Each long side of a cargo robot's open welded steel tub needs a rim that gives the lid's sponge seal a flat seat 25 mm wide and holds three threaded bosses for the lid bolts. Measured from the middle of its length and from the tub's outer face, the bosses' 13.8 mm shanks pass down through it at -365, -30 and +365 mm, each 10 mm in; the 3 mm side wall meets it from below, flush outside, and the end rims leave 904 mm between them. If the robot rolls over, 150 kg of cargo hangs on ten such bosses, 150 N each, and the place is wet and muddy; 600 are needed a year, for left and right sides alike.

The rim has to be flat, weldable and stiff enough to hold a boss that hangs beside the wall. Plain S235 flat bar, 25 x 4 mm, sawn to 904 mm, does this with no folding.

A boss pulls 150 N at 8.5 mm from the middle of the wall: 1.3 N m. Over a 25 mm length of bar that is 19 MPa, so 4 mm is ample, and it leaves enough metal for a weld round each boss.

The three holes are 14 mm, 0.2 mm over the shanks, so the bosses drop in before welding. They leave 3 mm of bar on the outer side and 8 mm on the inner. The middle hole's offset would make the sides differ, but the bar has no top or bottom. Turned over, the same piece fits the other side.

It is painted with the tub after welding.

CAD program (build123d, mm):

```python
"""Side bar."""

from functools import cache
from build123d import *

TUB_X = 280
TUB_Y = 477
BAR_T, BAR_W = 4, 25
LID_BOSS_HOLE = 14
TUBE = 20
BASKET_X = 280
RAIL_X = BASKET_X - TUBE / 2
SIDE_BOLTS = (-365, -30, 365)


def rim_bar(length, holes, edge):
    """Flat bar along x from its outer edge at y = 0, drilled for the lid bosses."""
    with BuildPart() as bar:
        Box(length, BAR_W, BAR_T, align=(Align.CENTER, Align.MAX, Align.MIN))
        with Locations(*[(x, -edge, BAR_T) for x in holes]):
            Hole(LID_BOSS_HOLE / 2)
    return bar.part


@cache
def make_side_bar():
    return rim_bar(2 * (TUB_Y - BAR_W), SIDE_BOLTS, TUB_X - RAIL_X)


result = make_side_bar()
```
